Three green status lamps show in the nose of a surgical robot's arm. This part is the window in front of them and carries their circuit board.

- Opening in the nose: 44 × 15 mm with 4 mm corner radii, through a flat wall 4 mm thick.
- The nose is split down the middle of the opening, and one half must come off without disturbing the lamps.
- Board: 40 × 12 × 1.6 mm, with three lamps on its front in a row, 12 mm apart, the middle one central.
- Each lamp should read as its own round spot, flush with the nose.
- 15 mm is free behind the wall.
- Wiped with disinfectant; no load.
- 80 a year.

The lens is both window and lamp holder, so board and lens go in as one unit. I print it in green PETG, which colours the light without a separate filter.

Outside, it is 43.7 × 14.7 mm, 0.15 mm clear all round. It is glued to one half of the nose only, and the other half slides off past it. At 8 mm deep it passes through the 4 mm wall and stands 4 mm proud inside, where the board is glued across its back.

A pocket of 36 × 9 mm, 6.5 mm deep, makes room for the lamps. It leaves a rim under the board 2 mm wide at the ends and 1.5 mm along the sides, and a front 1.5 mm thick.

Two walls cross the pocket midway between the lamps, 2 mm thick and reaching back to the board, which is glued to them too. Without them, a lamp that is lit alone would also show in the next lamp's spot, with about a twentieth of its light at the middle and more at the near edge. I ask the board's designer to keep its front free of parts and solder where the walls meet it, in two strips 3 mm wide, 6 mm either side of the middle.

Once printed, the pocket and its walls are painted black inside, all but a 7 mm circle before each lamp, which a round sticker keeps clear. These circles make the three spots. In an open, unpainted pocket, with lamps that shine wide, the front midway between two of them would get about half the light that it gets before one, and glow too. Thinning the front to 1 mm before each lamp would brighten the spots a little, but not part them. Such recesses in the outside would also put the spots 0.5 mm below the nose and hold dirt at their edges, so the front is flat, flush with the nose.

The part in build123d (millimetres):

```python
"""Lamp lens, drawn where it sits in the arm: x forward, z up, the nose's outer face at x = 314, the middle of the opening at y = 0, z = 13."""

import math
from build123d import *

FRONT = (1, 0, 0)
LAMP_PITCH = 12
TUB_ROWS = [(37.5, 68, -49, 53, 30), (100, 68, -49, 53, 30), (160, 68, -49, 53, 30), (215, 67.5, -49, 53, 29), (255, 66.5, -44, 52, 28), (285, 64, -32, 48, 26), (303, 59, -17, 40, 22), (311, 53, -7, 33, 17), (314, 48, -2, 29, 14)]
LAMP_Z = 13
LENS = (44, 15)


def band(wheels):
    """The outline of a band laid anticlockwise round wheels (x, y, r). It passes a wheel with a negative r on the hollow side."""
    runs, edges = [], []
    for (ax, ay, ar), (bx, by, br) in zip(wheels, [*wheels[1:], wheels[0]]):
        a = math.atan2(by - ay, bx - ax) - math.asin((br - ar) / math.hypot(bx - ax, by - ay))
        out = Vector(math.sin(a), -math.cos(a))
        runs.append((Vector(ax, ay) + out * ar, Vector(bx, by) + out * br, Vector(math.cos(a), math.sin(a))))
    for (start, end, way), after in zip(runs, [*runs[1:], runs[0]]):
        edges.append(Edge.make_line(start, end))
        if (after[0] - end).length > 1e-6:
            edges.append(Edge.make_tangent_arc(end, way, after[0]))
    return Face(Wire(edges))


def rounded(corners):
    """A polygon of corners (x, y) or (x, y, radius). A corner (x, y, radius, "eye") is a circle about that point."""
    if sum(a[0] * b[1] - b[0] * a[1] for a, b in zip(corners, [*corners[1:], corners[0]])) < 0:
        corners = corners[::-1]
    wheels = []
    for before, here, after in zip([corners[-1], *corners], corners, [*corners[1:], corners[0]]):
        at, r = Vector(*here[:2]), here[2] if len(here) > 2 else 0
        if len(here) == 4 or not r:
            wheels.append((at.X, at.Y, r))
            continue
        a, b = (Vector(*before[:2]) - at).normalized(), (Vector(*after[:2]) - at).normalized()
        centre = at + (a + b).normalized() * (r / math.sin(math.acos(a.dot(b)) / 2))
        wheels.append((centre.X, centre.Y, math.copysign(r, b.cross(a).Z)))
    return band(wheels)


def endwise(face, low, high, mode=Mode.ADD):
    """Extrudes an end view (y, z) from x = low to x = high."""
    extrude(Plane.YZ.offset(low) * face, amount=high - low, dir=FRONT, mode=mode)


def oblong(a0, a1, b0, b1, r=0):
    return rounded([(a0, b0, r), (a1, b0, r), (a1, b1, r), (a0, b1, r)])


def lens_shape(less=0):
    return oblong(less - LENS[0] / 2, LENS[0] / 2 - less, LAMP_Z - LENS[1] / 2 + less, LAMP_Z + LENS[1] / 2 - less, 4 - less)


nose = TUB_ROWS[-1][0]
with BuildPart() as part:
    endwise(lens_shape(0.15), nose - 8, nose)
    endwise(oblong(-18, 18, LAMP_Z - 4.5, LAMP_Z + 4.5, 1), nose - 8, nose - 1.5, Mode.SUBTRACT)  # painted black inside, all but a 7 mm circle before each lamp
    for k in (-1, 1):  # a wall midway between two lamps; it runs 0.5 into rim and front
        endwise(oblong(k * LAMP_PITCH / 2 - 1, k * LAMP_PITCH / 2 + 1, LAMP_Z - 5, LAMP_Z + 5), nose - 8, nose - 1)

result = part.part
```
